Each end of a mower's two lift shafts turns on a pin fixed to the frame, which makes 1,200 pins a year. The shaft is already in place between the side plates when the pin arrives, so it must enter from outside.

Take the side plate's outer face as datum. The plate is 4.76 mm thick, with a 20.4 mm hole and three pressed-in M6 nuts on a 50 mm circle. Behind it a plastic bush of 20 mm bore, pressed into the shaft, runs from 5.6 to 27 mm inward. The worst load is 2,000 N across the pin, in a slow swing of 60 degrees. Cold and damp make the bush close in slightly.

Because it goes in from outside, the pin carries its own flange, and the three screws hold it square to the plate. I turn it in one piece from C45, with zinc plating against rust.

The pin is 27 mm long, so it fills the bush to its end. Its diameter is 19.85 mm. The 0.15 mm of play leaves room for the zinc and for the plastic to close in; without it the lift could bind on a cold morning. The load acts about 16 mm from the flange: 32 N m on this section is some 42 MPa. The bush sees about 5 MPa.

The flange is 62 mm across and 5 mm thick, just enough to surround three 6.6 mm holes on the 50 mm circle. A 1 mm chamfer on the tip finds the bush through the plate.

The part in CadQuery (millimetres):

```python
"""Pivot pin."""

import cadquery as cq

CLEAR = {3: 3.4, 4: 4.5, 5: 5.5, 6: 6.6, 8: 9, 10: 11, 12: 13}  # clearance holes
SHAFT_BUSH = (20, 23, 21.5, 30, 1.5)
PIVOT_FLANGE, PIVOT_FLANGE_T, PIVOT_PCD, PIVOT_L = 62, 5, 50, 27
PIVOT_PLAY = 0.15  # room for the zinc, and for the bush to close in cold and damp

d = SHAFT_BUSH[0] - PIVOT_PLAY
flange = (
    cq.Workplane("XY")
    .circle(PIVOT_FLANGE / 2)
    .polarArray(PIVOT_PCD / 2, 90, 360, 3)
    .circle(CLEAR[6] / 2)
    .extrude(PIVOT_FLANGE_T)
)
pin = (
    cq.Workplane("XY")
    .circle(d / 2)
    .extrude(-PIVOT_L)
    .faces("<Z")
    .edges()
    .chamfer(1)
    .union(flange)
)

result = pin
```
